- Joins a soldering robot's head to its cross rails, reaching round a fixed cover.
- Datum: centre of the guide blocks' top plane; x right, y up, z toward the head.
- Four blocks: M4 threads at x ±33, y ±15.5 and ±41.5.
- Belt clamp, 24 long, top 2 proud of the datum plane: M3 threads at x ±8, y 4.
- Head plate at z 32: M4 screws at x ±42, y ±45.75; 4 mm dowels at (21, 45.75) and (-21, -45.75).
- Cover between: z 9 to 28, y within ±40.5; a 2 mm sheet, open toward the rails, with its flat at z 26 to 28. The buffers stand inside it.
- Beam lips: from y ±47 outward, up to z 1.5.
- At the travel limits, 12 mm buffers on y 0, z 15 have their tips at x -39 and 32, and give 8 mm. The left beam end stands at x -55, and reaches only z 7 from y ±41 outward.
- Load: 111 N, 96 mm in front; 125 N from the belt; about 500 N at a buffer.
- 300 a year.

The head must be held stiffly on both sides of a cover, so the carriage is a channel: an 8 mm plate on the blocks and two 8.5 mm ribs, 32 mm high, which pass above and below the cover with 1 mm to spare. I mill it from a 6061 block, 94 x 100 mm, and anodise it.

The outer block screws lie partly under the ribs, so their 8 mm counterbores run down through them. A groove 2 mm deep takes the belt clamp and carries the belt's pull on its flanks. The back is relieved by 3 mm along both edges and clears the beam's lips by 1.5 mm.

Two anvils, 14 x 16 mm and 13 high, meet the buffers head-on, 2 mm beyond the travel. On the left the plate is cut back 3 mm. That leaves 11 mm to the beam end, against 10 for gap and buffer together, so within its 8 mm the buffer stops the head before metal does. The ribs keep their full length above the plate, since they pass in front of the beam end with 1 mm to spare.

CAD program (CadQuery, mm):

```python
"""X carriage."""

import cadquery as cq

PITCH = {3: 0.5, 4: 0.7, 5: 0.8, 6: 1.0, 8: 1.25, 12: 1.0, 16: 1.0}  # M12 and M16 are fine threads
CLEAR = {3: 3.4, 4: 4.5, 5: 5.5, 6: 6.6}
CBORE = {3: (6.5, 3.2), 4: (8, 4.4)}  # diameter, depth
DOWEL_FIT, DOWEL_HOLE = 0.02, 5.5  # a dowel is so much tight in one piece and free in the other; depth of a blind hole for half of a 4 x 10
CARRIAGE_T = 8
RAIL_Y = 28.5
BLOCK_W = 34
BLOCK_H = 24
BLOCK_HOLES = 26
BLOCK_X = 33
CLAMP_L = 24
CLAMP_SINK = 2
CLAMP_SCREWS = [(-8, 4), (8, 4)]
END_BUFFER = (12, 16)
END_GAP = 2
BUFFER_SPACER = 45
STROKE = 400
BEAM_LIP = 226.5
X_SEAT = 252
END_X = 274
CARRIAGE, RIB, RIB_BOLT, RIB_DOWEL_X = (94, 100), 8.5, (42, 45.75), 21
X_MIDDLE = -19
ANVIL = (14, 16, 13)
CARRIAGE_RELIEF = 3  # at its plate's left end, which clears the beam's end while the buffer gives
HEAD_Y = (72, 196)
X_DRIVE = dict(rails=(-RAIL_Y, RAIL_Y), limits=(X_MIDDLE - STROKE / 2, X_MIDDLE + STROKE / 2))


def block_spots(drive):
    return [(x, y + side * BLOCK_HOLES / 2) for x in (-BLOCK_X, BLOCK_X) for y in drive["rails"] for side in (-1, 1)]


CARRIAGE_H = X_SEAT - BLOCK_H - HEAD_Y[1]
RIB_DOWELS = [(side * RIB_DOWEL_X, side * RIB_BOLT[1]) for side in (-1, 1)]
ANVIL_X = (END_BUFFER[1] + END_GAP - END_X - X_DRIVE["limits"][0], END_X - BUFFER_SPACER - END_BUFFER[1] - END_GAP - X_DRIVE["limits"][1])

# room for the beam's lips
lip_y = RAIL_Y + BLOCK_W / 2
lip_z = X_SEAT - BLOCK_H - BEAM_LIP + 1.5
edge_y = CARRIAGE[1] / 2
rib_y = edge_y - RIB

carriage = (
    cq.Workplane("YZ")
    .polyline([
        (-lip_y, 0), (lip_y, 0), (lip_y, lip_z), (edge_y, lip_z),
        (edge_y, CARRIAGE_H), (rib_y, CARRIAGE_H), (rib_y, CARRIAGE_T),
        (-rib_y, CARRIAGE_T), (-rib_y, CARRIAGE_H), (-edge_y, CARRIAGE_H),
        (-edge_y, lip_z), (-lip_y, lip_z),
    ])
    .close()
    .extrude(CARRIAGE[0] / 2, both=True)
)
carriage = carriage.cut(
    cq.Workplane("XY", origin=(-CARRIAGE[0] / 2, 0, 0))
    .box(CARRIAGE_RELIEF, CARRIAGE[1], CARRIAGE_T, centered=(False, True, False))
)

# an anvil for each buffer
for side, face in zip((-1, 1), ANVIL_X):
    carriage = carriage.union(
        cq.Workplane("XY", origin=(face - side * ANVIL[0] / 2, 0, CARRIAGE_T))
        .box(*ANVIL, centered=(True, True, False))
    )

# the belt clamp's groove and screws
carriage = carriage.cut(
    cq.Workplane("XY").box(CLAMP_L + 0.1, 200, CLAMP_SINK, centered=(True, True, False))
)
carriage = (
    carriage.faces(">Z").workplane(offset=CARRIAGE_T - CARRIAGE_H, origin=(0, 0, 0))
    .pushPoints(CLAMP_SCREWS)
    .cboreHole(CLEAR[3], *CBORE[3])
)

# the blocks' screws, then the ribs' threads, with the tap's and the drill's run-out, and reamed holes for dowels
screw = 8.4
run_out = round(1.5 * PITCH[4] + 0.15, 1)
carriage = (
    carriage.faces(">Z").workplane(origin=(0, 0, 0))
    .pushPoints(block_spots(X_DRIVE))
    .cboreHole(CLEAR[4], CBORE[4][0], CBORE[4][1] + CARRIAGE_H - CARRIAGE_T)
    .rarray(2 * RIB_BOLT[0], 2 * RIB_BOLT[1], 2, 2)
    .hole(4, screw + run_out)
    .rarray(2 * RIB_BOLT[0], 2 * RIB_BOLT[1], 2, 2)
    .hole(4 - PITCH[4], screw + 2 * run_out)
    .pushPoints(RIB_DOWELS)
    .hole(4 - DOWEL_FIT, DOWEL_HOLE)
)

result = carriage
```
